A small biped's leg hangs from its torso by this piece, which turns with the hip's yaw servo and lets the leg roll sideways beneath it. Two are needed a year.

Datum: the roll axis, along y to the rear, directly under the vertical yaw axis; z up.
- Yaw horn: its face lies at z 42, with a 7.8 mm pilot and four M2 threads on a 10 mm square.
- Roll servo below: spline tip at y 52.1. Its horn has a 7.8 mm hub, a disc that seats at y 54.7, and four M2 screws on a 10 mm square. They bite in a tapped plate, 19 mm across and 3.42 mm thick, which is glued inside the yoke's rear wall; a 6.4 mm slot in it, open to below, lets the spline pass.
- In front, a 10 mm axle ends at y -17.2 and carries a flanged bearing, 15 mm outside and 4 mm wide.
- The hip unit must go in and out whole, from below.
- A stiffening bar, 19 mm wide, lies under the top from y -9.5 to 52, with 2.4 mm holes on the yaw pattern and M2 threads at x ±6.5, y 49.
- Loads: 2.0 N m about either axis, and 48 N along the leg.

The yoke has to reach round a servo unit from above and still let it out, so it is a fork open to below. I cut it from 1.21 mm 5052 and fold it; milling it from solid would turn nearly all of the block into chips.

The cheeks stand 69.8 mm apart inside. Axle tip to spline tip is 69.3 mm, so the unit slips in with a small shift to the rear, and bearing and horn follow from outside. The front seat is reamed to 15.02 mm for a push fit, and the horn's hub passes an 8 mm hole.

Width is 25 mm. Between its bends the top is flat over 20.2 mm, which takes the 19 mm bar. The bar matters because roll torque enters at the rear cheek and leaves at the yaw horn, some 54 mm away, and an open fold twists easily. Lips of 4.3 mm along top and cheeks stiffen the edges. In the rear cheek, 2.0 N m gives under 28 MPa across a 10 mm lightening hole, even without the lips.

The model, in CadQuery:

```python
"""Hip yoke."""

import math
import cadquery as cq

T = 1.21  # the stock nearest to 1.2
BEND_R = T
BEND = T + BEND_R  # from an outer corner to where the wall is flat
LIP = 4.3  # stiffening flanges
CORNER = 1  # radius of free corners
M2_CLEAR = 2.4
DIMPLE_D, DIMPLE_DEPTH, DIMPLE_PITCH = 2.4, 0.15, 5  # blind holes along a bend; the depth is without the drill's point
DIMPLE_POINT = DIMPLE_D / 2 / math.tan(math.radians(118 / 2))
HORN_CHEEK = 42.9
HUB_HOLE = 8
HORN_SQUARE = 10
HORN_HOLES = [(x * HORN_SQUARE / 2, y * HORN_SQUARE / 2) for x in (-1, 1) for y in (-1, 1)]
SEAT_D = 15.02  # reamed to a push fit; the horn locates the fork, and a cap on the axle keeps the bearing in
ROLL_Y = 10.6
FORK_FRONT, FORK_REAR = -16.3, ROLL_Y + HORN_CHEEK  # inner faces
FORK_W, FORK_LIP_START = 25, 4
YOKE_H = 42
YOKE_FRONT_HOLES = [(15, 12), (29.5, 12)]
YOKE_REAR_HOLES = [(17, 10), (30, 10)]
SPINE_SCREWS = [(x, FORK_REAR - 4.5) for x in (-6.5, 6.5)]


def wall_y(y):
    """Workplane (x, z) of a wall that fills y to y + T."""
    return cq.Workplane("XZ", origin=(0, y + T, 0))


def wall_z(z):
    """Workplane (x, y) of a wall that fills z to z + T."""
    return cq.Workplane("XY", origin=(0, 0, z))


def pierce(part, wall, holes):
    """Cuts holes, each (centre, diameter), through one wall."""
    for centre, d in holes:
        part = part.cut(wall.pushPoints([centre]).circle(d / 2).extrude(T))
    return part


def sized(d, centres):
    return [(centre, d) for centre in centres]


def horn_seat():
    """The hub's hole and the four screw holes of a horn."""
    return [((0, 0), HUB_HOLE), *sized(M2_CLEAR, HORN_HOLES)]


def flange(start, new, length):
    """A bend and its lip on the +x side; start is on the outer corner, and the lip runs away along new."""
    old, new = cq.Vector(-1, 0, 0), cq.Vector(*new)
    middle = BEND * (1 - math.sqrt(0.5))
    inner_middle = BEND - BEND_R * math.sqrt(0.5)
    return (
        cq.Workplane(cq.Plane(origin=start, xDir=old, normal=old.cross(new)))
        .moveTo(BEND, 0)
        .threePointArc((middle, middle), (0, BEND))
        .lineTo(0, LIP)
        .lineTo(T, LIP)
        .lineTo(T, BEND)
        .threePointArc((inner_middle, inner_middle), (BEND, T))
        .close()
        .extrude(length)
        .faces(cq.selectors.DirectionMinMaxSelector(new))
        .edges("|X")
        .fillet(CORNER)
    )


def dimples(x, y0, y1, z):
    """Drills for a row of blind holes on the outside of a square bend, whose corner runs from y0 to y1."""
    count = int((y1 - y0) / DIMPLE_PITCH)
    sunk = (BEND * (math.sqrt(2) - 1) + DIMPLE_DEPTH) / math.sqrt(2)
    drill = (
        cq.Workplane("XZ")
        .polyline([(0, -DIMPLE_POINT), (DIMPLE_D / 2, 0), (DIMPLE_D / 2, T), (0, T)])
        .close()
        .revolve(360, (0, 0, 0), (0, 1, 0))
        .val()
    )
    floors = cq.Plane(origin=(x - sunk, (y0 + y1) / 2, z - sunk), xDir=(0, 1, 0), normal=(1, 0, 1))
    return (
        cq.Workplane(floors)
        .rarray(DIMPLE_PITCH, 1, count, 1)
        .eachpoint(lambda loc: drill.moved(loc), True)
    )


def roll_fork(height, front_holes, rear_holes, web_holes):
    """A fork with flanged edges about the roll axis: the bearing in front, the horn behind."""
    half, flat, front, rear = FORK_W / 2, FORK_W / 2 - BEND, FORK_FRONT - T, FORK_REAR + T

    # front wall, web and rear wall
    inside = (
        cq.Workplane("XY")
        .box(FORK_W, FORK_REAR - FORK_FRONT, height - T + FORK_W, centered=(True, False, False))
        .translate((0, FORK_FRONT, -FORK_W))
        .faces(">Z")
        .edges("|X")
        .fillet(BEND_R)
    )
    fork = (
        cq.Workplane("XZ", origin=(0, rear, 0))
        .moveTo(-flat, height)
        .lineTo(-flat, 0)
        .threePointArc((0, -flat), (flat, 0))
        .lineTo(flat, height)
        .close()
        .extrude(rear - front)
        .faces(">Z")
        .edges("|X")
        .fillet(BEND)
        .cut(inside)
    )
    fork = pierce(fork, wall_z(height - T), web_holes)
    fork = pierce(fork, wall_y(front), [((0, 0), SEAT_D)] + [((0, z), d) for z, d in front_holes])
    fork = pierce(fork, wall_y(FORK_REAR), horn_seat() + [((0, z), d) for z, d in rear_holes])

    # stiffening flanges
    lip_end = height - LIP - 0.7
    web_flange = flange((half, rear - BEND - 1, height), (0, 0, -1), rear - front - 2 * (BEND + 1))
    web_flange = web_flange.cut(dimples(half, FORK_FRONT + BEND, FORK_REAR - BEND, height))
    front_flange = flange((half, front, lip_end), (0, 1, 0), lip_end - FORK_LIP_START)
    rear_flange = flange((half, rear, FORK_LIP_START), (0, -1, 0), lip_end - FORK_LIP_START)
    for side in (web_flange, front_flange, rear_flange):
        fork = fork.union(side).union(side.mirror("YZ"))
    return fork


result = roll_fork(YOKE_H, YOKE_FRONT_HOLES, YOKE_REAR_HOLES, horn_seat() + sized(M2_CLEAR, SPINE_SCREWS))
```
